On the far side of a robot's forearm, a belt drives the wrist, and the cables to the wrist cross over it. Both need a guard.

Datum: the flat rim round the belt, at the wrist's axis; x points to the wrist's end, y across the forearm.
- The rim's outline is 58 mm wide round the motor, at x = −180, and 86.5 mm wide round the wrist's axis, with gently curved sides.
- M3 threads, 7 mm deep, at (−140, ±22) and (14.5, ±35).
- The cables arch to about 20 mm above the rim, near x = −17.
- The pulleys turn at up to 4,200 rpm and end less than 5 mm above the rim.
- Fingers must be kept out, and the screws reached from the side of the arm.

The guard sees no load but handling. Yearly need: 100, for dry rooms.

The cables set the height, not the belt: they rise 20 mm above the rim, so the guard is 23 mm high with about 2 mm of skin on top. That leaves little more than 0.5 mm over the highest cable, so the harness must be tied down before the guard goes on.

Its sides start flush with the rim, or 1.2 mm inside it round the wrist's axis, and lean in as they rise, by 17 mm at the top. The belt and cables lie well inside, so the room at the edge isn't needed, and the arm gets no sharp corner.

The screws lie under these sloping sides. Each has a pad 4 mm thick and a 6.4 mm slot above it that runs out through the side. A closed round hole would leave a thin sliver of wall outside the head. But a bare slot would also open into the guard's inside, and at the motor's end the running belt lies only about 10 mm behind it, where a slot 6.4 mm wide needs 20 mm (ISO 13857). So each slot has a wall 1.5 mm thick round it, from the rim up to the roof: it keeps fingers out, and stays 3 mm clear of the belt. Sintered PA12 forms the tapered shell and the slots together, which suits 100 a year.

The part in build123d (millimetres):

```python
"""Belt cover, drawn in the forearm's frame: the wrist's axis is at x = 355 and the rim at y = 71; height runs along +y, and the brief's y along z."""

import math
from build123d import *

FOREARM = 355
X = Vector(1, 0, 0)
Y = Vector(0, 1, 0)


def plane(origin, z_dir, x_dir):
    return Plane(origin, x_dir=x_dir, z_dir=z_dir)


PITCH_DRUM_D = 86
PITCH_DRUM_Y = (38.5, 71)
PITCH_CENTRES = 180
BELT_COVER_SCREWS = [(215, -22), (215, 22), (FOREARM + 14.5, -35), (FOREARM + 14.5, 35)]
BELT_COVER_ROWS = [(71, -1), (79, -2), (87, -7.5), (94, -18)]  # y, growth of the outline (negative is inward)
HEAD_SLOT, SLOT_WALL = 6.4, 1.5  # width of the slots over the screws' heads; the wall that shuts each off from the belt


def level(seat, z=0, way=1, x=0, y=0):
    """A plane parallel to a seat, z above it, looking the same way (1) or the other (-1)."""
    return plane(seat.from_local_coords((x, y, z)), seat.z_dir * way, seat.x_dir)


CUT = Mode.SUBTRACT


def rod(seat, d, z0, z1, spots=((0, 0),), mode=Mode.ADD):
    """Cylinders along a plane's normal, from z0 to z1."""
    add([Solid.make_cylinder(d / 2, abs(z1 - z0), level(seat, min(z0, z1), x=x, y=y)) for x, y in spots], mode=mode)


SIDE = plane((0, 0, 0), Y, X)  # its y is the link's -z


def on_side(points):
    """Points (x, z) of a link, in the plane SIDE."""
    return [(x, -z) for x, z in points]


def belt_outline(y, grow):
    """Round the wrist belt, from the motor's pulley to the pitch drum."""
    small, large, motor = 30 + grow, PITCH_DRUM_D / 2 + grow, FOREARM - PITCH_CENTRES
    with BuildSketch(level(SIDE, y)) as outline:
        with BuildLine():
            ThreePointArc((motor, small), (motor - small, 0), (motor, -small))
            ThreePointArc((motor, -small), (motor + 80, 3 - small), (FOREARM - 10, 1.2 - large))
            ThreePointArc((FOREARM - 10, 1.2 - large), (FOREARM + large, 0), (FOREARM - 10, large - 1.2))
            ThreePointArc((FOREARM - 10, large - 1.2), (motor + 80, small - 3), (motor, small))
        make_face()
    return outline.sketch


def notches(start, width):
    """Slots round the screws, open to the outside, in the plane at y = start."""
    with BuildSketch(level(SIDE, start)) as outline:
        for x, y in on_side(BELT_COVER_SCREWS):
            SlotCenterPoint((x, y + math.copysign(5, y)), (x, y), width)
    return outline.sketch


rim, spots = PITCH_DRUM_Y[1], on_side(BELT_COVER_SCREWS)
with BuildPart() as cover:
    loft([belt_outline(y, grow) for y, grow in BELT_COVER_ROWS])
    with BuildPart(mode=CUT):  # the room inside, which leaves a wall round each slot
        loft([belt_outline(y - 0.1 - (y - rim) * 0.09, grow - 2.2) for y, grow in BELT_COVER_ROWS])
        extrude(notches(rim - 1, HEAD_SLOT + 2 * SLOT_WALL), 25, dir=Y, mode=CUT)
    rod(SIDE, 9, rim, rim + 4, spots)
    extrude(notches(rim + 4, HEAD_SLOT), 21, dir=Y, mode=CUT)  # for the screws' heads
    rod(SIDE, 3.5, rim, rim + 4, spots, CUT)

result = cover.part
```
